Design the case of a hanging spring reel. Datum: drum axis and back face; x points up when hung.

- Drum and 1.5 mm rope: radius 51.5, heights 2.9 to 40.9; hub of radius 9 to 44.2. Slack rope must stay on.
- Back cover: height 5.5, radius 57.7; lip radius 55.05, up to height 7.5, open at the screws. Four 2.2 mm screws on radius 54.6, on the x and y axes, reach 7.2 in.
- Toothed steel ring: heights 44.2 to 47.9, radius 13, six ears to 14.5. It passes on 3.76 N m and carries the shaft's front end, so most of the rope's pull. The lock turns above 49.1, clockwise from the front for more pull.
- Rope guide: 13.5 bore along x at y 32, height 30, mouth at x −63; barb underneath, 3.5 to 7 behind the mouth.
- M4 hanger: swivels at y 43.5, height 30; washer, nut and pin, 8 across, fill x 52 to 43.
- Safety chain: 8 mm link near y −50.

Proof pull 490 N; two mould slides at most; 20,000 a year.

Outlet and hanger both lie along x at height 30, so the mould parts there and its two slides form just these two holes. The chain hole and the barb's window run along the pull.

ABS is tough enough and moulds in one shot round the steel ring, with plastic over and under its ears. At 3.8 N m each ear passes on 3756 / 13.75 / 6 = 46 N. Even the whole proof pull on the ring's side is only 490 / (26 × 3.7) = 5 MPa.

The side wall is 2.3 to 2.9 mm thick, but thins to 1.3 mm beside the outlet to clear the rope; the front is 2.2 mm. Eighteen ribs and the four screw bosses stand about 0.7 mm outside the rope, less than its thickness, so a slack turn cannot slip over its neighbour.

The hanger pulls on a 4.5 mm wall in a block tied to the side by a rib: 490 N on the washer's 36 mm² is 14 MPa. The corner lugs are 6 mm deep and cored to 3 mm, but stay solid round the 10 mm chain hole.

CAD program (CadQuery, mm):

```python
"""Housing."""

import math
import cadquery as cq

DRAFT = 1
CORE_DRAFT = 0.6
PLAY = 0.2
BODY_R, FRONT_R, RIM_R, ROOM_R, MOUTH_R = 58, 57.5, 57.7, 55, 55.4
SEAM_Z, PARTING_Z, LUG_Z, FRONT_Z = 5.5, 30, 36, 44
CEILING_Z = FRONT_Z - 2.2
LUG_X, LUG_Y, LUG_T, CHAIN_D, CHAIN_AT = 56.5, 60, 3, 10, (46, -50)
OUTLET_X, OUTLET_Y, OUTLET_D, OUTLET_BORE, OUTLET_L = -63, 32, 17.5, 13.5, 26
HANGER_Y, HANGER_WALL, HANGER_BLOCK, HANGER_DROP, HANGER_HOLE = 43.5, 4.5, 16, 7, 4.2
NUT_ROOM = 9.6
NUT_ROOF = 1.5
ARROW_R, ARROW_FROM, ARROW_TO, ARROW_H, ARROW_W, BAR_AT, BAR_L = 44, 5, -24, 0.3, 1, (36.5, -26.5), 5
KEEPERS, KEEPER_R, KEEPER_Z = 24, 52.1, 8  # ribs that keep a slack rope in its groove
SCOOP_R, SCOOP_DEPTH, SCOOP_ANGLE = 20, 1, 137  # the wall gives way to the rope beside the outlet
RIB = 1.7
SCREWS = 4
SCREW_R = 54.6
SCREW_D = 2.2
PILOT_D = 1.75
PILOT_L = 9
BOSS_D = 4.6
TOOTH_H = 1.2
SEAT_R = 13
SEAT_Z = 44.2
SEAT_T = 3.7
EARS, EAR_W, EAR_R = 6, 5, 14.5
SEAT_TOP = SEAT_Z + SEAT_T
WHEEL_Z = SEAT_TOP + TOOTH_H
TOWER_R, TOWER_TOP = 16.5, WHEEL_Z - 0.3
KNOB_ANGLE = -43
BARB_AT = 3.5
BARB_L = 3.5
BARB_W = 3


def section(*corners):
    """A closed outline through (u, v) corners; a third number rounds that corner."""
    points = [c[:2] for c in corners]
    outline = cq.Sketch().polygon(points + points[:1])
    for u, v, r in (c for c in corners if len(c) == 3):
        outline = outline.reset().vertices(cq.selectors.NearestToPointSelector((u, v, 0))).fillet(r)
    return outline.reset()


def turned(*corners):
    """A section in (radius, z), revolved about the Z axis."""
    return cq.Workplane("XZ").placeSketch(section(*corners)).revolve(360, (0, 0, 0), (0, 1, 0))


def around(part, angles):
    """Copies of a part, turned about the Z axis."""
    return cq.Workplane("XY").newObject(
        [part.val().rotate(cq.Vector(0, 0, 0), cq.Vector(0, 0, 1), a) for a in angles]
    )


def eared(z, angle=0):
    """The lock seat's room."""
    ears = (
        cq.Workplane("XY", origin=(0, 0, z))
        .polarArray(SEAT_R - 1, angle, 360, EARS)
        .rect(2 * (EAR_R - SEAT_R + 1), EAR_W)
        .extrude(SEAT_T)
        .edges("|Z")
        .fillet(0.6)
    )
    return cq.Workplane("XY", origin=(0, 0, z)).circle(SEAT_R).extrude(SEAT_T).union(ears)


def lug_outline(inset):
    """Both corner lugs: their sides run into the wall."""
    x, y, root = LUG_X - inset, LUG_Y - inset, FRONT_R - inset
    return section((0, -root), (x, -y, 1), (x, y, 1), (0, root))


def drum_room():
    room = turned((0, SEAM_Z), (MOUTH_R, SEAM_Z), (ROOM_R, CEILING_Z, 0.8), (0, CEILING_Z))
    scoop = (
        cq.Workplane("XY", origin=(0, 0, SEAM_Z))
        .polarArray(MOUTH_R + SCOOP_DEPTH - SCOOP_R, SCOOP_ANGLE, 360, 1)
        .circle(SCOOP_R)
        .extrude(PARTING_Z + OUTLET_D / 2 - SEAM_Z - 1, taper=CORE_DRAFT)
    )
    return room.union(scoop)


def pilot(depth):
    """The hole for a thread-forming screw, with its lead-in."""
    return turned((0, 0), (SCREW_D / 2 + 0.05, 0), (PILOT_D / 2, 0.4), (PILOT_D / 2 - 0.08, depth), (0, depth))


def polar(r, angle):
    return r * math.cos(math.radians(angle)), r * math.sin(math.radians(angle))


parting = cq.Workplane("XY", origin=(0, 0, PARTING_Z))
outlet = cq.Workplane("YZ", origin=(OUTLET_X, OUTLET_Y, PARTING_Z))
beside_outlet = (135, 150)
keeper_angles = [a for a in range(0, 360, 360 // KEEPERS) if a % (360 // SCREWS) and a not in beside_outlet]
screw_angles = range(0, 360, 360 // SCREWS)

housing = parting.placeSketch(lug_outline(0)).extrude(LUG_Z - PARTING_Z, taper=DRAFT)

# the lugs are cored from behind
core_h = LUG_Z - PARTING_Z - LUG_T
lug_core = (
    parting.placeSketch(lug_outline(LUG_T)).extrude(core_h)
    .cut(parting.circle(BODY_R).extrude(core_h))
    .cut(parting.center(*CHAIN_AT).circle(CHAIN_D / 2 + LUG_T + 0.5).extrude(core_h))
    .cut(parting.center(LUG_X, HANGER_Y).rect(4 * HANGER_BLOCK, HANGER_BLOCK).extrude(core_h))
)
housing = housing.cut(lug_core)

# block for the hanger's nut, and a rib that ties it to the wall
block = (
    parting.center(LUG_X - HANGER_BLOCK, HANGER_Y)
    .rect(2 * HANGER_BLOCK, HANGER_BLOCK)
    .extrude(-HANGER_DROP, taper=DRAFT)
)
tie = parting.center(LUG_X - LUG_T / 2, HANGER_Y / 2).rect(LUG_T, HANGER_Y).extrude(-HANGER_DROP, taper=DRAFT)
housing = housing.union(block.union(tie))
for back, length, roof in ((0, NUT_ROOM, NUT_ROOF), (NUT_ROOM + RIB, HANGER_BLOCK, LUG_T)):  # the rib between these rooms stops the hanger's tail
    end = LUG_X - HANGER_WALL - back + HANGER_DROP * math.tan(math.radians(CORE_DRAFT))
    housing = housing.cut(
        cq.Workplane("XY", origin=(end - length / 2, HANGER_Y, PARTING_Z - HANGER_DROP))
        .rect(length, HANGER_BLOCK - 2 * LUG_T)
        .extrude(HANGER_DROP + LUG_Z - PARTING_Z - roof, taper=CORE_DRAFT)
    )

housing = housing.union(
    turned((0, SEAM_Z), (RIM_R, SEAM_Z, 0.4), (BODY_R, PARTING_Z), (FRONT_R, FRONT_Z, 1), (TOWER_R + 0.2, FRONT_Z, 0.8),
           (TOWER_R, TOWER_TOP, 0.6), (0, TOWER_TOP))
)
housing = housing.union(outlet.circle(OUTLET_D / 2).extrude(OUTLET_L))
housing = housing.cut(drum_room())

# the lock seat is moulded in, with plastic over and under its ears
housing = housing.cut(eared(SEAT_Z, KNOB_ANGLE))
housing = housing.cut(
    turned((0, CEILING_Z), (SEAT_R + 0.3, CEILING_Z), (SEAT_R, SEAT_Z), (SEAT_R, SEAT_TOP), (SEAT_R + 0.1, TOWER_TOP), (0, TOWER_TOP))
)

# keeper ribs
keeper_l = RIM_R - KEEPER_R - 1
keeper = (
    cq.Workplane("XY", origin=(KEEPER_R + keeper_l / 2, 0, CEILING_Z + 0.5))
    .rect(keeper_l, RIB)
    .extrude(KEEPER_Z - CEILING_Z - 0.5, taper=CORE_DRAFT)
)
housing = housing.union(around(keeper, keeper_angles))

# screw bosses, which keep the rope too
boss_l = RIM_R - KEEPER_R - 0.6
boss = (
    cq.Workplane("XY", origin=(KEEPER_R + boss_l / 2, 0, CEILING_Z + 0.5))
    .placeSketch(cq.Sketch().rect(boss_l, BOSS_D + 0.6).vertices().fillet(1).reset())
    .extrude(SEAM_Z - CEILING_Z - 0.5, taper=CORE_DRAFT)
)
housing = housing.union(around(boss, screw_angles))
housing = housing.cut(around(pilot(PILOT_L).translate((SCREW_R, 0, SEAM_Z)), screw_angles))

housing = housing.cut(outlet.circle(OUTLET_BORE / 2).extrude(OUTLET_L, taper=CORE_DRAFT))
housing = housing.cut(  # window for the guide's barb
    cq.Workplane("XY", origin=(OUTLET_X + BARB_AT + BARB_L / 2, OUTLET_Y, PARTING_Z - OUTLET_D / 2))
    .rect(BARB_L + 2 * PLAY, BARB_W + 2 * PLAY)
    .extrude(OUTLET_D / 4, taper=DRAFT)
)
housing = housing.cut(  # the hanger swivels here
    cq.Workplane("YZ", origin=(LUG_X, HANGER_Y, PARTING_Z)).circle(HANGER_HOLE / 2).extrude(-HANGER_WALL - 1)
)

housing = housing.cut(  # for the safety chain
    cq.Workplane(obj=cq.Solid.makeCone(CHAIN_D / 2, CHAIN_D / 2 + 0.1, LUG_Z - PARTING_Z, pnt=cq.Vector(*CHAIN_AT, PARTING_Z)))
)

# raised arrow, with a bar ahead of it: this way for more pull
front = cq.Workplane("XY", origin=(0, 0, FRONT_Z))
outer, inner, middle = ARROW_R + ARROW_W / 2, ARROW_R - ARROW_W / 2, (ARROW_FROM + ARROW_TO) / 2
shaft = (
    front.moveTo(*polar(outer, ARROW_TO))
    .threePointArc(polar(outer, middle), polar(outer, ARROW_FROM))
    .tangentArcPoint(polar(inner, ARROW_FROM), relative=False)
    .threePointArc(polar(inner, middle), polar(inner, ARROW_TO))
    .tangentArcPoint(polar(outer, ARROW_TO), relative=False)
    .close()
    .extrude(ARROW_H)
)
head = (
    cq.Workplane("XY", origin=(0, 0, FRONT_Z))
    .transformed(rotate=(0, 0, ARROW_TO))
    .center(ARROW_R, 0)
    .polyline([(-2, 0.5), (0, -4), (2, 0.5)])
    .close()
    .extrude(ARROW_H)
)
bar = cq.Workplane("XY", origin=(*BAR_AT, FRONT_Z)).rect(ARROW_W, BAR_L).extrude(ARROW_H)
housing = housing.union(shaft.union(head)).union(bar)

result = housing
```
